A toy quadcopter has a motor and a geared rotor in each arm's tip. This part closes the tip from above and carries the propeller's guard. Datum: rotor axis on the seam, x outward, z up, mm.

- Lower shell's rim: radius 12 round the axis.
- Bearing tube: 6.8 across, top at z 11.
- Motor: 7 across at x −11.6, top at z 16. It must not creep up, needs air, and sends two 0.8 leads back into the arm.
- Two 1.4 x 10 screws from below at x −11.2, y ±7.3, heads at z −5.2. They pass through the motor holder's plate, top at z 0, which the cover must clamp down.
- Upper shell: edge at x −26; a 3.1 boss hangs from it at x −31.5. Bending should pass this seam.
- Guard: seats at z 10.5; 2 mm pegs, 3 long, at x 0.7, y ±8; 1.4 x 6 screw at x 9.6. It brings 8 N at radius 76, z 28.5.
- Propeller: everything stays below z 21.5.
- 400,000 a year.

The guard's 8 N acts 18 mm above its seat, so the cover must hold at three points and pass the bending on. It is ABS with a 0.9 mm wall, moulded in a plain two-part mould that parts at the seam.

Two peg holes and a screw boss, spread round the bearing tube, take the guard. From the inboard edge a strap 7 mm wide and 1.2 mm thick reaches under the upper shell. Its 3.34 mm hole takes the shell's boss, so the seam can't open when the tip is pushed.

The motor stands higher than the pod, so a round cap rises over it to z 20.4. Two ribs inside end 0.3 mm above the can and keep it down without pressing on it. Three slots in the cap let the propeller's wash in, and a duct behind it gives the leads room to turn down. The hole for the bearing tube is 7.1 mm.

The model, in CadQuery:

```python
"""Pod cover."""

import math
import cadquery as cq

ARM = 112  # centre to rotor axis
WALL = 0.9
DRAFT = 0.7
LEAD_IN = 0.3
PLAN = [(0, 23.3, 23.3), (4, 25.8, 21), (10, 28.8, 18.6), (18, 32.8, 16.6), (28, 38.5, 15), (39, 46, 13.6), (52, 56, 11.9), (64, 66, 10.4),
        (75, 76, 9), (83, 83, 8), (89, 89, 7.6), (94, 94, 8.3), (99, 99, 10), (105, 105, 11.5), (ARM, ARM, 12)]
BACK = [(17, 9.5, 2), (17, 9.5, 2), (16.8, 9.6, 1.7), (16.2, 9.6, 1.2), (15.3, 9.2, 0.8), (14, 8, 0.6), (12.4, 6.5, 0.5), (10.9, 5.3, 0.5),
        (9.6, 4.3, 0.4), (8.8, 3.6, 0.4), (8.6, 3.1, 0.4), (8.9, 2.6, 0.3), (9.5, 2.1, 0.2), (9.9, 1.6, 0.1), (10, 1.4, 0.1)]
SHOULDER_BLEND = 2.2
POD_R = PLAN[-1][2]
POD_TOP = BACK[-1][0]
NECK = 86  # the pod cover's seam on the arm
STRAP_END, STRAP_WIDTH, STRAP_THICK = 76.5, 7, 1.2  # the cover's strap under the upper shell
CAP_R, CAP_TOP, CAP_EDGE = 5.1, 20.4, 1.8  # the round cap over the motor
CAP_VENTS, CAP_VENT_R, CAP_SILL = [(0, 4), (90, 2.4), (-90, 2.4)], 3, 11  # direction and width of each; where they begin
DUCT_WIDTH, DUCT_LENGTH = 4.4, 6  # for the motor's leads, behind the cap
SHORT_SCREW = 6
PILOT_D = 1.15
BOSS_D = 3.1
SHELL_SCREWS = [(29, 5), (80.5, 2)]  # along the arm; the height at which the two bosses meet
POD_SCREWS = [(-11.2, 7.3), (-11.2, -7.3)]
RIB = 0.9
FIT_PLAY, SEAM_GAP = 0.12, 0.15  # the strap's, under the upper shell and round its boss; between a pod's cover and the upper shell
MODULE = 0.3
PINION_TEETH = 11
GEAR_TEETH = 66
CENTRES = MODULE * (PINION_TEETH + GEAR_TEETH) / 2 + 0.05
MOTOR_LENGTH = 20
MOTOR_Z = -4
TUBE_D = 6.8
SLEEVE_TOP = 7
YOKE_Z = POD_TOP + 0.5
GUARD_PEGS = [(0.7, 8), (0.7, -8)]
PEG_D = 2
PEG_LENGTH = 3
GUARD_SCREW = 9.6
GUARD_SCREW_Z = YOKE_Z + 1.7


def lean(height, angle=DRAFT):
    """What a drafted wall gains over its height."""
    return abs(height) * math.tan(math.radians(angle))


def turned(*profile, at=(0, 0)):
    """A round feature from its (radius, z) outline."""
    return cq.Workplane("XZ", origin=(*at, 0)).polyline(profile).close().revolve(360, (0, 0, 0), (0, 1, 0))


def boss(d, tip, root, at):
    """A round post that is d across at its tip and grows toward its root."""
    return turned((0, tip), (d / 2, tip), (d / 2 + lean(root - tip), root), (0, root), at=at)


def hole(d, mouth, end, at=(0, 0)):
    """A cored hole with a lead-in at its mouth."""
    way = math.copysign(LEAD_IN, end - mouth)
    return turned((0, mouth), (d / 2 + LEAD_IN, mouth), (d / 2, mouth + way), (d / 2, end), (0, end), at=at)


def pilot(mouth, end, at):
    """The tapered hole in which a screw forms its thread."""
    way = math.copysign(0.2, end - mouth)
    return turned((0, mouth), (PILOT_D / 2 + 0.2, mouth), (PILOT_D / 2, mouth + way), (PILOT_D / 2 - lean(end - mouth, 0.55), end), (0, end), at=at)


def block(x, y, z):
    """A box between two values on each axis."""
    return cq.Workplane().box(*(abs(b - a) for a, b in (x, y, z)), centered=False).translate((min(x), min(y), min(z)))


def pad(x, y, tip, root):
    """A rib or pad between two values of x and y at its tip, which grows toward its root above."""
    g = lean(root - tip)
    length, width = max(x) - min(x) + 2 * g, max(y) - min(y) + 2 * g
    return (
        cq.Workplane()
        .wedge(length, root - tip, width, g, g, length - g, width - g, centered=False)
        .rotate((0, 0, 0), (1, 0, 0), -90)
        .translate((min(x) - g, min(y) - g, root))
    )


def both(width):
    return -width / 2, width / 2


def section_poles(k, depth):
    """The points that shape section k: crown, shoulder and flank; with depth, that far under the surface."""
    (spine, along, out), (high, inset, drop) = PLAN[k], BACK[k]
    across = cq.Vector(along - spine, out)
    wide, fall, skew = across.Length, 0, 1
    if 0 < k < len(PLAN) - 1:
        rim = cq.Vector(*PLAN[k + 1][1:]) - cq.Vector(*PLAN[k - 1][1:])
        fall = (BACK[k + 1][0] - BACK[k - 1][0]) / (PLAN[k + 1][0] - PLAN[k - 1][0])
        skew = rim.Length * wide / abs(rim.cross(across).z)
    tilt = fall * across.x / wide
    shoulder = cq.Vector(wide - inset, high - drop + tilt * (wide - inset))
    knee = cq.Vector(wide - 0.012 * high, high / 3)
    crown = cq.Vector(0, high) + cq.Vector(1, tilt) * (0.4 * (shoulder.x - SHOULDER_BLEND))
    before, after = (shoulder + (p - shoulder).normalized() * SHOULDER_BLEND for p in (crown, knee))
    net = [cq.Vector(0, high), crown, before, shoulder, after, knee, cq.Vector(wide, 0)]
    inward = [cq.Vector(q.y - p.y, p.x - q.x).normalized() for p, q in zip(net, net[1:])]
    moves = [cq.Vector(0, -1), *((m + n) * (1 / (1 + m.dot(n))) for m, n in zip(inward, inward[1:])), cq.Vector(-1, 0)]
    net = [p + cq.Vector(m.x * skew, m.y * math.hypot(1, fall)) * depth for p, m in zip(net, moves)]
    return [cq.Vector(spine, 0, p.y) + across * (p.x / wide) for p in net]


def section(p):
    """The cubic curve, in four spans, that seven poles shape, closed along the seam and the arm's middle."""
    joints = [
        p[0],
        p[1] * (1 / 4) + p[2] * (7 / 12) + p[3] * (1 / 6),
        p[2] * (1 / 6) + p[3] * (2 / 3) + p[4] * (1 / 6),
        p[3] * (1 / 6) + p[4] * (7 / 12) + p[5] * (1 / 4),
        p[6],
    ]
    curve = cq.Edge.makeSpline(joints, [(p[1] - p[0]) * 3, (p[6] - p[5]) * 3], parameters=[0.0, 1.0, 2.0, 3.0, 4.0], scale=False)
    foot = cq.Vector(p[0].x, 0, 0)
    return cq.Wire.assembleEdges([curve, cq.Edge.makeLine(p[6], foot), cq.Edge.makeLine(foot, p[0])])


def skin(depth=0):
    """The body above the seam, with an arm along x: a loft for each half arm and a round nose on each pod."""
    stations = [float(spine + along) for spine, along, _ in PLAN]
    guides = []
    for j, points in enumerate(zip(*(section_poles(k, depth) for k in range(len(PLAN))))):
        start = cq.Vector(1, -1 if j else 0).normalized() * ((points[1] - points[0]).Length / (stations[1] - stations[0]))
        guides.append(cq.Edge.makeSpline(list(points), [start, cq.Vector(0.5, 0)], parameters=stations, scale=False))
    count = 36
    steps = [stations[0] + (stations[-1] - stations[0]) * (k / count - math.sin(2 * math.pi * k / count) / 9) for k in range(count + 1)]
    sections = [section([g.positionAt(t, mode="parameter") for g in guides]) for t in steps]

    # the flank is the largest face of the half arm
    flank = max(cq.Solid.makeLoft(sections).Faces(), key=lambda f: f.Area())

    # the nose is the last section, turned half way round the rotor axis
    turn = cq.Solid.revolve(cq.Face.makeFromWires(sections[-1]), 180.0, cq.Vector(ARM, 0, 0), cq.Vector(ARM, 0, -1))
    nose = next(f for f in turn.Faces() if f.geomType() == "REVOLUTION")

    faces = [
        f.rotate(cq.Vector(0, 0, 0), cq.Vector(0, 0, 1), angle)
        for angle in (0, 90, 180, 270)
        for f in (flank, flank.mirror("XZ"), nose)
    ]
    shell = cq.Shell.makeShell(faces)
    rim = cq.Wire.assembleEdges([e for e in shell.Edges() if abs(e.positionAt(0.5).z) < 1e-4])
    return cq.Solid.makeSolid(cq.Shell.makeShell([*shell.Faces(), cq.Face.makeFromWires(rim)])).fix()


def roof(along, across=0):
    """The height of the wall's inside over a point of the arm."""
    line = cq.Edge.makeLine(cq.Vector(along, across, 0.1), cq.Vector(along, across, 2 * POD_TOP))
    return max(v.Z for v in line.intersect(skin(WALL)).Vertices())


def motor_cap(depth):
    """The cap over the motor and the duct for its leads, or the room that far under their surface."""
    base, grow = SLEEVE_TOP - 1, lean(CAP_TOP - SLEEVE_TOP, 1) - depth
    width = DUCT_WIDTH + 2 * grow
    duct = (
        cq.Workplane("XY", origin=(-CENTRES - DUCT_LENGTH / 2, 0, base))
        .slot2D(DUCT_LENGTH + width, width)
        .extrude(CAP_TOP - depth - base, taper=1)
        .faces(">Z").edges().fillet(CAP_EDGE - depth)
    )
    cap = (
        cq.Workplane("XY", origin=(-CENTRES, 0, base))
        .circle(CAP_R + grow)
        .extrude(CAP_TOP - depth - base, taper=1)
        .faces(">Z").edges().fillet(CAP_EDGE - depth)
    )
    return cap.union(duct)


def on_cap(shape, angle):
    """Turns a feature to its direction and brings it to the motor's axis."""
    return shape.rotate((0, 0, 0), (0, 0, 1), angle).translate((-CENTRES, 0, 0))


def pod_skin(depth, start):
    return (
        cq.Workplane(obj=skin(depth))
        .translate((-ARM, 0, 0))
        .intersect(block((start - ARM, 2 * POD_R), both(3 * POD_R), both(60)))
    )


strap_top = roof(NECK, STRAP_WIDTH / 2) - FIT_PLAY
middle = pod_skin(WALL / 2, NECK)

inside = block((NECK + SEAM_GAP - ARM, NECK + 3 - ARM), both(STRAP_WIDTH), (strap_top - STRAP_THICK, POD_TOP))
for x, y in POD_SCREWS:
    inside = inside.union(boss(BOSS_D, 0, POD_TOP, (x, y)))
    inside = inside.union(pad((x - 1, x + 1), (y, math.copysign(POD_R, y)), 0.5, POD_TOP))
inside = inside.union(boss(BOSS_D, GUARD_SCREW_Z - SHORT_SCREW - 1.5, POD_TOP, (GUARD_SCREW, 0)))
inside = inside.intersect(middle)

nose = boss(BOSS_D, YOKE_Z, 3, (GUARD_SCREW, 0)).cut(middle)

# two ribs keep the motor down in its sleeve
rib = pad((2, CAP_R), both(RIB), MOTOR_Z + MOTOR_LENGTH + 0.3, CAP_TOP)
keepers = on_cap(rib, 130).union(on_cap(rib, 230)).intersect(motor_cap(WALL / 2))

cover = (
    pod_skin(0, NECK + SEAM_GAP)
    .union(motor_cap(0))
    .cut(pod_skin(WALL, NECK - 1))
    .cut(motor_cap(WALL))
    .union(inside)
    .union(nose)
    .union(keepers)
)

# slots through which the propeller's wash reaches the motor
for angle, width in CAP_VENTS:
    cover = cover.cut(on_cap(pad((CAP_VENT_R, CAP_R + 1), both(width), CAP_SILL, CAP_TOP + 1), angle))

# the strap hooks over the upper shell's last boss and carries the pod's bending past the seam
cover = cover.union(block((STRAP_END - ARM, NECK + 1 - ARM), both(STRAP_WIDTH), (strap_top - STRAP_THICK, strap_top)))
cover = cover.cut(hole(BOSS_D + 2 * FIT_PLAY, strap_top, strap_top - STRAP_THICK, (SHELL_SCREWS[1][0] - ARM, 0)))

for peg in GUARD_PEGS:
    socket = turned((0, YOKE_Z), (PEG_D / 2 + RIB, YOKE_Z), (PEG_D / 2 + RIB, YOKE_Z - PEG_LENGTH), (0, YOKE_Z - PEG_LENGTH), at=peg)
    cover = cover.union(socket).cut(hole(PEG_D, YOKE_Z, YOKE_Z - PEG_LENGTH - 0.2, peg))

cover = cover.cut(pilot(YOKE_Z, GUARD_SCREW_Z - SHORT_SCREW - 0.6, (GUARD_SCREW, 0)))
pilot_end = roof(ARM + POD_SCREWS[0][0], POD_SCREWS[0][1] + 0.5) - 0.1
for screw in POD_SCREWS:
    cover = cover.cut(pilot(0, pilot_end, screw))
cover = cover.cut(hole(TUBE_D + 0.3, POD_TOP - WALL - 0.2, POD_TOP + 1))

result = cover
```
